- Closes a bearing bore in a robot's wrist fork, holds the bearing's outer ring and keeps gear oil in.
- Datum: the flat seat round the bore, 50 mm in diameter; depth counts inward.
- Bore 28 mm. The bearing, 28 mm outside and 12 mm inside, lies from 9 to 17 mm deep and slips in.
- A shaft ends in the bearing. Its M5 end screw and a 15 mm washer turn in front of it and stand 6.2 mm out.
- M4 threads in the seat, 39 mm apart across the bore.
- The wrist's swivel body passes 9 mm outside the seat.
- Gear thrust, up to 170 N, pulls the shaft inward, away from this part, and the bearing onto a shoulder 17 mm deep. Toward this part comes only the shaft's weight, about 20 N when the wrist points down.
- The fork is aluminium. 300 a year.

The cap is a short plug with a flange, turned from C45 bar. The plug is 27.9 mm in diameter and 9 mm long, so its end reaches the bearing's outer ring just as the flange meets the seat. It is hollowed to 23 mm, which clears the turning washer and leaves a rim that touches only the outer ring. The hollow is 8 mm deep, so the screw head has 1.8 mm to spare.

An O-ring groove 2 mm wide runs round the plug at mid-length, with 1.3 mm of steel left beneath it. The closed end has no other way out for the oil.

The flange is 48 mm across and 3 mm thick, with two 4.5 mm holes. It stays 6 mm from the swivel body, and the 4 mm screw heads still pass. The gear's thrust goes into the shoulder behind the bearing, so the two M4 screws hold only the shaft's weight, about 10 N each.

The model, in build123d:

```python
"""Bearing cap. The seat lies at z = -110, and z points out of the bore along its axis."""

import math
from collections import namedtuple
from build123d import *

X, Y, Z = Vector(1, 0, 0), Vector(0, 1, 0), Vector(0, 0, 1)
Holes = namedtuple("Holes", "points out d depth kind pitch", defaults=["drill", 0])  # kind: drill, ream, dowel, notch, tap, tap through, spot; pitch: of a fine thread
LEAD_IN = 0.5
Seat = namedtuple("Seat", "at out d height void mouth keep lead", defaults=[0, 0, 0, (LEAD_IN, 45)])
Flat = namedtuple("Flat", "at out length width height")
Groove = namedtuple("Groove", "at out radius half width height")  # a slot on an arc, half degrees to each side of x
Steps = namedtuple("Steps", "start outer inner lead grooves", defaults=[(), (LEAD_IN, 45), ()])


def facing(at, out):
    """The place at a point whose z axis is out."""
    return Plane(at, x_dir=Y if abs(out.X) > 0.999 else X - out * out.X, z_dir=out).location


def polar(radius, angle, z=0):
    return Vector(radius * math.cos(math.radians(angle)), radius * math.sin(math.radians(angle)), z)


def row(count, pitch):
    return [(k - (count - 1) / 2) * pitch for k in range(count)]


def o_ring_groove(piece, z):
    root, cord = O_RINGS[piece]
    return root, *[z + side for side in row(2, O_RING_WIDTH[cord])]


def grid(xs, ys, zs):
    return [Vector(x, y, z) for x in xs for y in ys for z in zs]


PITCH = {3: 0.5, 4: 0.7, 5: 0.8, 6: 1, 8: 1.25, 10: 1.5, 12: 1.75, 16: 2, 20: 2.5, 24: 3, 30: 1.5}  # M30 has a fine thread
CLEAR = {3: 3.4, 4: 4.5, 5: 5.5, 6: 6.6, 8: 9, 10: 11, 12: 13.5, 16: 17.5, 20: 22, 24: 25}
PLAY = 0.1
BEARING = {"6001": (12, 28, 8), "6004": (20, 42, 12), "3204": (20, 47, 20.6), "6006": (30, 55, 13), "61910": (50, 72, 12), "61813": (65, 85, 10)}
O_RINGS = {"Input O-ring": (49.2, 2), "Root O-ring": (90, 3), "Sleeve O-ring": (61.8, 2), "Cap O-ring": (25.6, 1.5)}  # bore as fitted, cord
O_RING_WIDTH = {1.5: 2, 2: 2.7, 3: 4}  # the groove's width, by cord; each is squeezed by a fifth
RETAINER_T = 3
CAP_O_RING = -114.5
A6_BEARING = -127
A6_CAP_FACE = -110
BEARING_CAP = Steps(A6_BEARING + BEARING["6001"][2], [(BEARING["6001"][1] - PLAY, A6_CAP_FACE), (48, A6_CAP_FACE + RETAINER_T)], [(23, A6_CAP_FACE - 1), (0, A6_CAP_FACE + RETAINER_T)],
                    grooves=[o_ring_groove("Cap O-ring", CAP_O_RING)])


def spun(profile, place=Pos()):
    """A profile of (radius, z) or (radius, z, fillet), revolved about the z axis of a place."""
    with BuildPart() as part:
        revolve(Plane.XZ * outline(profile), Axis.Z)
    return place * part.part


def outline(points):
    """A polygon of (x, y) or (x, y, corner radius)."""
    area = sum(a[0] * b[1] - a[1] * b[0] for a, b in zip(points, [*points[1:], points[0]]))
    with BuildSketch() as sketch:
        Polygon(*[p[:2] for p in points[::1 if area > 0 else -1]], align=None)
        for x, y, radius in (p for p in points if len(p) == 3):
            fillet(sketch.vertices().sort_by_distance((x, y, 0))[0], radius)
    return sketch.sketch


def oblong(width, height, radius=0, at=(0, 0)):
    corner = (radius,) if radius else ()
    return outline([(at[0] + u * width / 2, at[1] + v * height / 2, *corner) for u, v in ((-1, -1), (1, -1), (1, 1), (-1, 1))])


def pear(x, small, large):
    """The outline round a circle of radius large at the origin and one of radius small at x, left of it."""
    angle = 90 + math.degrees(math.asin((large - small) / -x))
    far = Vector(x, 0)
    with BuildSketch() as sketch:
        with BuildLine():
            ThreePointArc(polar(large, -angle), (large, 0), polar(large, angle))
            Line(polar(large, angle), far + polar(small, angle))
            ThreePointArc(far + polar(small, angle), (x - small, 0), far + polar(small, -angle))
            Line(far + polar(small, -angle), polar(large, -angle))
        make_face()
    return sketch.sketch


def arc_slot(radius, half, width):
    with BuildSketch() as sketch:
        SlotArc(Edge.make_three_point_arc(polar(radius, -half), polar(radius, 0), polar(radius, half)), width)
    return sketch.sketch


def lead_length(lead):
    return lead[0] / math.tan(math.radians(lead[1]))


def prism(sketch, z0, z1, place=Pos()):
    with BuildPart() as part:
        extrude(Pos(0, 0, z0) * sketch, z1 - z0, Z)
    return place * part.part


def remove(*shapes):
    add(list(shapes), mode=Mode.SUBTRACT)


def machine(features):
    """Takes the machined features out of the part that is being built."""
    tools = []
    for f in features.values():
        if isinstance(f, Holes):
            r = f.d / 2
            profile = [(0, 1), (r, 1), (r, -f.depth), (0, -f.depth)]
            if f.kind == "spot":
                profile = [(0, 0), (r, 0), (r, f.depth), (0, f.depth)]
            if f.kind in ("notch", "dowel"):
                profile[3] = (0, -f.depth - 0.6 * r)
            if f.kind == "tap":
                core, floor = r - PITCH[f.d] / 2, -f.depth - 2 * PITCH[f.d]
                profile[3:] = [(core, -f.depth), (core, floor), (0, floor - core * math.tan(math.radians(20)))]
            tool = spun(profile)
            tools += [facing(p, f.out or Vector(p.X, p.Y).normalized()) * tool for p in f.points]
        elif isinstance(f, Seat):
            r, inner = f.d / 2, f.keep / 2
            wall = [(r, f.mouth - lead_length(f.lead)), (r + f.lead[0], f.mouth), (inner, f.mouth)] if f.mouth else [(r, f.height), (inner, f.height)]
            tools.append(spun([(inner, 0), (r, 0), *wall], facing(f.at, f.out)))
        elif isinstance(f, Flat):
            tools.append(prism(oblong(f.length, f.width, 10), 0, f.height, facing(f.at, f.out)))
        elif isinstance(f, Groove):
            tools.append(prism(arc_slot(f.radius, f.half, f.width), 0, f.height, facing(f.at, f.out)))
        else:
            a, b = Vector(f.a), Vector(f.b)
            tools.append(prism(pear(-(b - a).length, f.width / 2, f.width / 2), 0, f.height, Plane(b, b - a, f.out).location))
    if tools:
        remove(*tools)


def contour(start, steps, side, lead=(LEAD_IN, 45)):
    """(radius, z) along a stepped outside (side 1) or bore (side -1), with a lead-in at each open corner."""
    points = []
    for k, (d, end) in enumerate(steps):
        begin, r = steps[k - 1][1] if k else start, d / 2
        first, last = (d and (not 0 <= n < len(steps) or side * (d - steps[n][0]) > 2 * LEAD_IN) for n in (k - 1, k + 1))
        entry = (LEAD_IN, 45) if k else lead
        points += [(r - side * entry[0], begin), (r, begin + lead_length(entry))] if first else [(r, begin)]
        points += [(r, end - LEAD_IN), (r - side * LEAD_IN, end)] if last else [(r, end)]
    return points


BEARING_CAP_SCREWS = grid([0], row(2, 39), [A6_CAP_FACE])
BEARING_CAP_HOLES = {"screw holes": Holes([p + Z * RETAINER_T for p in BEARING_CAP_SCREWS], Z, CLEAR[4], RETAINER_T)}


def ring(bore, outside, z0, z1):
    return spun([(bore / 2, z0), (outside / 2, z0), (outside / 2, z1), (bore / 2, z1)])


steps = BEARING_CAP
features = BEARING_CAP_HOLES

bore = contour(steps.start, steps.inner or [(0, steps.outer[-1][1])], -1)
with BuildPart() as part:
    add(spun(contour(steps.start, steps.outer, 1, steps.lead) + bore[::-1]))
    for root, z0, z1 in steps.grooves:
        remove(ring(root, 2 * root, z0, z1))
    machine(features)

result = part.part
```
